- Toothed, flexible hat of a harmonic reducer: two lobes press its barrel outward as they turn, and its brim drives the output. Peak torque 137 N m. Datum: rear face of the brim, z = 0.
- Outer bearing ring at z = 2.5: recess 91 mm, 1.3 mm deep; on a 102 mm circle, twelve M4 bolts from 15° and four M3 screws from 0°. Outside 110 mm.
- Inner bearing ring: starts at z = 4.5, bore 66 mm.
- Thin ball bearing in the barrel: 61.34 mm outside, 9 mm wide, centred at z = 27. It lifts the barrel 0.38 mm there, twice per input turn at 2,000 rpm.
- Ring gear, z = 22 to 32: 162 teeth, tips 63.7 mm, roots 65.1 mm. The ratio needs two teeth fewer here; module 0.4 mm.
- Greased. Hardened work can be cut only by grinding.
- 6,000 a year.

Bending fatigue rules this part, so I take 42CrMo4 tempered to 38 HRC. A forged hat is turned with thick walls, because a finished wall would spring away from the hob. The 160 teeth are hobbed before hardening, then the walls are ground thin and the part is tumbled.

The barrel wall is 0.3 mm and the diaphragm 0.25 mm. Peak torque puts 137,000 / (2π x 32.3² x 0.25) = 84 MPa of shear in the diaphragm near the knee. More thickness would raise the bending stress. The knee is rounded 1.3 mm on one side and 1.6 mm on the other, so the wall stays even round the bend.

The barrel flares from the diaphragm, so the lift grows toward the mouth. The tooth gaps therefore run up to 0.09 mm deeper over the front 6 mm, which keeps the load over the balls. Toward the rear the tips taper by 0.3 mm, where the smaller lift leaves them less room past the ring's tips.

The 61.33 mm bore grips the bearing by 0.01 mm. The 2.5 mm rim is flat for clamping.

The part in CadQuery (millimetres):

```python
"""Flexspline."""

from math import acos, cos, degrees, pi, radians, sin, tan
import cadquery as cq

OUTSIDE_D = 110  # pilot, h7
EDGE = 0.5  # lead-in chamfer
SMALL_EDGE = 0.3
FINE_EDGE = 0.2  # also at the mouths of holes
M4_CLEAR = 4.5  # ISO 273 medium
M3_CLEAR = 3.4
BOLT_CIRCLE_D = 102  # the user's twelve M4 bolts, size 25 pattern
BOLTS = 12
SCREWS = 4  # M3, each midway between two bolts
MODULE = 0.4
FLEX_TEETH = 160
PRESSURE_ANGLE = 20
FLEX_ROOT_D = 62.5
FLEX_TIP_D = 64
ROOT_ROUND = 0.14  # height of the rounded root that the hob's tip leaves
SHIFT = (FLEX_ROOT_D / MODULE - FLEX_TEETH + 2.5) / 2
FLEX_LENGTH = 32
BARREL_WALL = 0.3
BARREL_PRESS = 0.01  # on diameter, tight on the outer race
MOUTH_LEAD = (0.15, 0.5)  # lead-in for the wave generator, on the radius and along the axis
TOOTH_WIDTH = 13
TOOTH_RAMP = 2
FLANK_RELIEF = 0.09  # the gaps run deeper toward the mouth by as much as the barrel flares, so that the teeth bear over the balls
FLANK_RELIEF_LENGTH = 6
TIP_RELIEF = 0.3  # the tips taper toward the rear, where the wave is too low to lift them past the ring's tips
TIP_RELIEF_LENGTH = 8
RIM_BORE = 88
RIM_THICK = 2.5
DIAPHRAGM_THICK = 0.25  # the wave bends the knee to 250 MPa, about half its fatigue limit
KNEE_R = 1.3  # barrel to diaphragm, outside
RIM_FILLET = 0.8
REGISTER_D = 91  # centres the brim in the outer ring
REGISTER_HEIGHT = 0.8
PILOT_PLAY = 0.01  # on diameter, off the male part; both parts are ground and paired by size
RACE_D = 61.34
DIAPHRAGM_FRONT = RIM_THICK + REGISTER_HEIGHT
DIAPHRAGM_Z = DIAPHRAGM_FRONT - DIAPHRAGM_THICK
FLEX_BORE = RACE_D - BARREL_PRESS
BAND_Z = FLEX_LENGTH - TOOTH_WIDTH
RELIEF_Z = FLEX_LENGTH - FLANK_RELIEF_LENGTH


def polar(radius, angle):
    return radius * cos(radians(angle)), radius * sin(radians(angle))


def flex_flank(radius):
    """A point on the involute flank of the flexspline's gap that lies on the x axis."""
    pressure = radians(PRESSURE_ANGLE)
    local = acos(MODULE * FLEX_TEETH / 2 * cos(pressure) / radius)
    half_tooth = (pi / 2 + 2 * SHIFT * tan(pressure)) / FLEX_TEETH + (tan(pressure) - pressure) - (tan(local) - local)
    return polar(radius, degrees(pi / FLEX_TEETH - half_tooth))


def tooth_gap():
    """One gap of the flexspline, on the x axis: straight up to the balls, then deeper toward the mouth."""
    root, top = FLEX_ROOT_D / 2, FLEX_TIP_D / 2 + 2 * FLANK_RELIEF
    flank = [flex_flank(r) for r in (root + ROOT_ROUND, (root + top) / 2, top)]
    opposite = [(x, -y) for x, y in flank]
    shape = (
        cq.Workplane("XY", origin=(0, 0, RELIEF_Z))
        .moveTo(*flank[2])
        .threePointArc(flank[1], flank[0])
        .threePointArc((root, 0), opposite[0])
        .threePointArc(opposite[1], opposite[2])
        .close()
    )
    face = cq.Face.makeFromWires(shape.val())
    slope = cq.Vector(-FLANK_RELIEF, 0, FLANK_RELIEF_LENGTH)
    relieved = cq.Solid.extrudeLinear(face, slope.normalized() * (slope.Length + EDGE))
    return shape.extrude(-(RELIEF_Z - BAND_Z + TOOTH_RAMP)).union(cq.Workplane(obj=relieved))


outer, rim, register = OUTSIDE_D / 2, RIM_BORE / 2, (REGISTER_D - PILOT_PLAY) / 2
bore, tip = FLEX_BORE / 2, FLEX_TIP_D / 2
barrel, front = bore + BARREL_WALL, DIAPHRAGM_FRONT
inner_knee = KNEE_R + BARREL_WALL
outline = (
    cq.Workplane("XZ")
    .moveTo(rim + SMALL_EDGE, 0)
    .lineTo(outer - EDGE, 0)
    .lineTo(outer, EDGE)
    .lineTo(outer, RIM_THICK - SMALL_EDGE)
    .lineTo(outer - SMALL_EDGE, RIM_THICK)
    .lineTo(register, RIM_THICK)
    .lineTo(register, front - FINE_EDGE)
    .lineTo(register - FINE_EDGE, front)
    .lineTo(barrel + KNEE_R, front)
    .tangentArcPoint((barrel, front + KNEE_R), relative=False)
    .lineTo(barrel, BAND_Z - TOOTH_RAMP)
    .lineTo(tip - TIP_RELIEF, BAND_Z)
    .lineTo(tip, BAND_Z + TIP_RELIEF_LENGTH)
    .lineTo(tip, FLEX_LENGTH - FINE_EDGE)
    .lineTo(tip - FINE_EDGE, FLEX_LENGTH)
    .lineTo(bore + MOUTH_LEAD[0], FLEX_LENGTH)
    .lineTo(bore, FLEX_LENGTH - MOUTH_LEAD[1])
    .lineTo(bore, DIAPHRAGM_Z + inner_knee)
    .tangentArcPoint((bore + inner_knee, DIAPHRAGM_Z), relative=False)
    .lineTo(rim - RIM_FILLET, DIAPHRAGM_Z)
    .tangentArcPoint((rim, DIAPHRAGM_Z - RIM_FILLET), relative=False)
    .lineTo(rim, SMALL_EDGE)
    .close()
)
gap = tooth_gap().val()
gaps = (
    cq.Workplane("XY")
    .polarArray(0, 180 / FLEX_TEETH, 360, FLEX_TEETH)
    .eachpoint(lambda loc: gap.moved(loc))
)
rim_face = cq.Workplane("XY", origin=(0, 0, RIM_THICK))
flexspline = (
    outline.revolve(360, (0, 0, 0), (0, 1, 0))
    .copyWorkplane(rim_face)
    .polarArray(BOLT_CIRCLE_D / 2, 180 / BOLTS, 360, BOLTS)
    .hole(M4_CLEAR)
    .copyWorkplane(rim_face)
    .polarArray(BOLT_CIRCLE_D / 2, 0, 360, SCREWS)
    .hole(M3_CLEAR)
    .faces("<Z")
    .edges("%CIRCLE")
    .filter(lambda e: e.radius() < M4_CLEAR)
    .chamfer(FINE_EDGE)
    .cut(gaps)
)

result = flexspline
```
